Please design the piece that closes the open end of a 12 mm air cylinder and carries its piston rod. Measure x outward from the shoulder in the housing where it seats.

- Housing: 14 mm bore to x 2.9, then a cone to 14.6 mm, which runs on to x 9.5. Beyond x 3.5 only two posts of the housing are left, on opposite sides of the bore.
- Rod: stainless, 3.97 mm, sliding 11 mm.
- Retention: two plates close in from opposite sides after the piece is in. Each has a straight key over x 3.5 to 6.5, with its edge 4.05 mm from the axis. From there to x 10.5 the plates, which close the gaps between the posts, are hollowed to 7.4 mm from the axis.
- The piston assembly stops against the inner end.
- With the piston home, spanner flats on the rod begin at x 9.8; they must stay outside your piece.

Air at up to 8 bar acts on the inner end, and both rod and housing must be sealed with standard O-rings. Grease for life, 5 to 80 °C, 1,000 a year.

The two keys can hold this piece without any fastener, so the guide gets a neck for them. It is 7.9 mm in diameter, which leaves 0.1 mm to each key, and 3.25 mm long for keys of 3 mm. Air pushes the guide forward against them with 0.8 × 141 = 113 N.

It is turned from brass, which slides on the stainless rod without a separate bush. The body is 13.96 mm and the front collar 14.56 mm, so both ends sit in the housing. A 4 mm bore guides the rod over the 9.5 mm length, less the seal groove and the end chamfers.

A 12 x 1 ring sits in a groove of 12.35 mm diameter, and a 4 x 1 ring in an internal groove of 5.6 mm. Both are squeezed by about 18 %. The outer groove ends at x 2.4, so its ring stays on the parallel seat even when the guide floats forward by 0.15 mm.

The model, in CadQuery:

```python
"""Rod guide. Closes the bore and carries the rod; the keys of the two plates, the cheeks, sit in its neck.

z is the brief's x: 0 at the inner end, and outward from there. BODY_LENGTH, NECK_END and SEAT_FLOOR
are measured from the housing's closed end, 21 mm behind the shoulder.
"""

import cadquery as cq

LEAD = 0.3  # lead-in of seats and bores
BODY_LENGTH = 24.5
NECK_END = 30.5
SEAT, SEAT_FLOOR = 14, 21  # for the rod guide
MOUTH = 14.6
KEY_LENGTH = 3
ROD = 4
GUIDE, COLLAR = SEAT - 0.04, MOUTH - 0.04
GUIDE_LENGTH = NECK_END - SEAT_FLOOR
GUIDE_FLOAT, COLLAR_ROOM = 0.15, 0.1  # behind and ahead of the cheeks' keys; the air holds the guide forward against them
GUIDE_NECK = (7.9, BODY_LENGTH - SEAT_FLOOR - GUIDE_FLOAT, GUIDE_FLOAT + KEY_LENGTH + COLLAR_ROOM)
COLLAR_START = GUIDE_NECK[1] + GUIDE_NECK[2]
GUIDE_GROOVE = (12.35, 1, 1.4)
ROD_GROOVE = (5.6, 1.2, 1.4)


def ring(outer, inner, start, width):
    """A ring about z."""
    return cq.Workplane("XY", origin=(0, 0, start)).circle(outer / 2).circle(inner / 2).extrude(width)


guide = (
    cq.Workplane("XY")
    .circle(GUIDE / 2)
    .extrude(COLLAR_START)
    .faces(">Z")
    .workplane()
    .circle(COLLAR / 2)
    .extrude(GUIDE_LENGTH - COLLAR_START)
    .faces(">Z")
    .workplane()
    .hole(ROD)
    .faces("<Z or >Z")
    .edges()
    .chamfer(LEAD)
)
guide = guide.cut(ring(SEAT, *GUIDE_NECK)).cut(ring(SEAT, *GUIDE_GROOVE))
guide = guide.cut(
    cq.Workplane("XY", origin=(0, 0, ROD_GROOVE[1])).circle(ROD_GROOVE[0] / 2).extrude(ROD_GROOVE[2])
)

result = guide
```
